Two gear pinions in each robot wrist run in flanged steel sleeves, and this part goes under each flange to set how far the pinion reaches into its ring gear, so the fitter must be able to choose its thickness round a nominal gap of 0.5 mm. The sleeve's body is 38 mm across, its flange is an oval 64 mm long and 42 mm wide, and two M6 screws hold it, each 25.5 mm from the axis, in a pocket 0.5 mm larger all round. Up to 8 kN of pinion thrust passes through, in oil, and 800 are needed a year.

A plain ring round the 38 mm body would be under 2 mm wide and would leave the flange's ears hanging, so the two screws would bend them. The shim therefore has the flange's full outline, 64 by 42 mm, with a 6.6 mm hole for each screw. The load then goes straight down under the screw heads.

The bore is 38.2 mm, which slips over the sleeve. About 555 mm² of metal remains, so 8 kN presses on it with 14 MPa. The two screws, of class 12.9, clamp it with about 17 kN each when fully tightened, which adds 61 MPa. Together that is about 75 MPa on average and more under the heads, but still less than the 200 MPa or so at which even soft stainless steel yields, so the shim doesn't creep.

The thickness is 0.5 mm at the nominal setting. Shim stock comes rolled in close steps of thickness, so the fitter picks the piece that brings the contact to the middle of the teeth. The backlash is set by another shim, under the ring gear. Stainless stock doesn't rust in the drawer. Laser cutting makes the same outline in every thickness without a punch.

CAD program (CadQuery, mm):

```python
"""Quill shim."""

import math
import cadquery as cq

CLEAR = {3: 3.4, 4: 4.5, 5: 5.5, 6: 6.6, 8: 9, 10: 11, 12: 13.5, 16: 18}
SHIM_T = 0.5


def polar(r, angle, about=(0, 0)):
    return about[0] + r * math.cos(math.radians(angle)), about[1] + r * math.sin(math.radians(angle))


def circle_of(pcd, count, start=0):
    return [polar(pcd / 2, start + 360 * k / count) for k in range(count)]


QUILL_D = 38
EAR_REACH = 25.5
EAR_ANGLE = -60
QUILL_SCREWS = circle_of(2 * EAR_REACH, 2, EAR_ANGLE)


def lozenge(r, ear, reach, thickness):
    """A flange of radius r with two ears, their middles at reach to either side."""
    slope = math.asin((r - ear) / reach)
    u, v = r * math.sin(slope), r * math.cos(slope)
    ear_u, ear_v = reach + ear * math.sin(slope), ear * math.cos(slope)
    return (
        cq.Workplane("XY")
        .moveTo(u, v)
        .lineTo(ear_u, ear_v)
        .threePointArc((reach + ear, 0), (ear_u, -ear_v))
        .lineTo(u, -v)
        .threePointArc((0, -r), (-u, -v))
        .lineTo(-ear_u, -ear_v)
        .threePointArc((-reach - ear, 0), (-ear_u, ear_v))
        .lineTo(-u, v)
        .threePointArc((0, r), (u, v))
        .close()
        .extrude(thickness)
    )


quill_flange = lozenge(21, 6.5, EAR_REACH, SHIM_T).rotate((0, 0, 0), (0, 0, 1), EAR_ANGLE)
bore = cq.Workplane("XY").circle((QUILL_D + 0.2) / 2).extrude(SHIM_T)
screw_holes = cq.Workplane("XY").pushPoints(QUILL_SCREWS).circle(CLEAR[6] / 2).extrude(SHIM_T)

result = quill_flange.cut(bore).cut(screw_holes)
```
